- Three of these, side by side on one screw, make a hinge between a deck and a door that lie flush. The outer two sit on the door, the middle one on the deck.
- The pivot lies above the seam. Screw holes of 4.1 mm are 8 mm from it on either side; the knuckles follow each other at 8 mm.
- Pivot: M4 x 30 screw with a 5 mm locknut.
- Foot: one M4 x 16 screw, head 7 mm across, through the 6 mm plate into a 5 mm locknut.
- The door weighs 0.3 kg and swings 138 degrees by hand.
- Outdoors, no oil.
- Two hinges a robot, 3,000 knuckles a year.

One shape can serve both deck and door if it is the same from left and right, so I make it a barrel with a single foot and mould it in nylon, which runs dry on a steel screw.

The foot screw sets the height. Plate and nut use 11 of its 16 mm; a foot of 4.2 mm leaves 0.8 mm beyond the nut. The pivot lies at the foot's upper face.

The barrel is 7.8 mm across and so clears the plate by 0.3 mm. It also clears the foot screw's head: 8 - 3.9 - 3.5 = 0.6 mm.

Each knuckle is 7.7 mm wide, which leaves 0.3 mm between neighbours. Three of them and the locknut need 28.7 mm of the 30 mm screw.

The mould parts on the pivot's axis, where the barrel is widest. A slide forms the 4.2 mm pivot hole, and the foot tapers by 1 degree.

The model, in CadQuery:

```python
"""Hinge knuckle. One of three alike: a barrel on the pivot screw, and a foot for one screw. The pivot is the y axis."""

import cadquery as cq

PIN_HOLE = 4.2
PORT_HOLE = 4.1
HINGE_PITCH = 8
HINGE_REACH = 8
HINGE_H = 4.2
HINGE_R = 3.9
HINGE_W = HINGE_PITCH - 0.3

foot_r = HINGE_W / 2 - 0.1

barrel = cq.Workplane("XZ").circle(HINGE_R).extrude(HINGE_W / 2, both=True)
foot = (
    cq.Workplane("XY")
    .moveTo(0.5, -foot_r)
    .lineTo(HINGE_REACH, -foot_r)
    .threePointArc((HINGE_REACH + foot_r, 0), (HINGE_REACH, foot_r))
    .lineTo(0.5, foot_r)
    .close()
    .extrude(-HINGE_H, taper=1)
)
port = cq.Workplane("XY").center(HINGE_REACH, 0).circle(PORT_HOLE / 2).extrude(-HINGE_H)
pin = cq.Workplane("XZ").circle(PIN_HOLE / 2).extrude(HINGE_W / 2, both=True)

result = barrel.union(foot).cut(port).cut(pin)
```
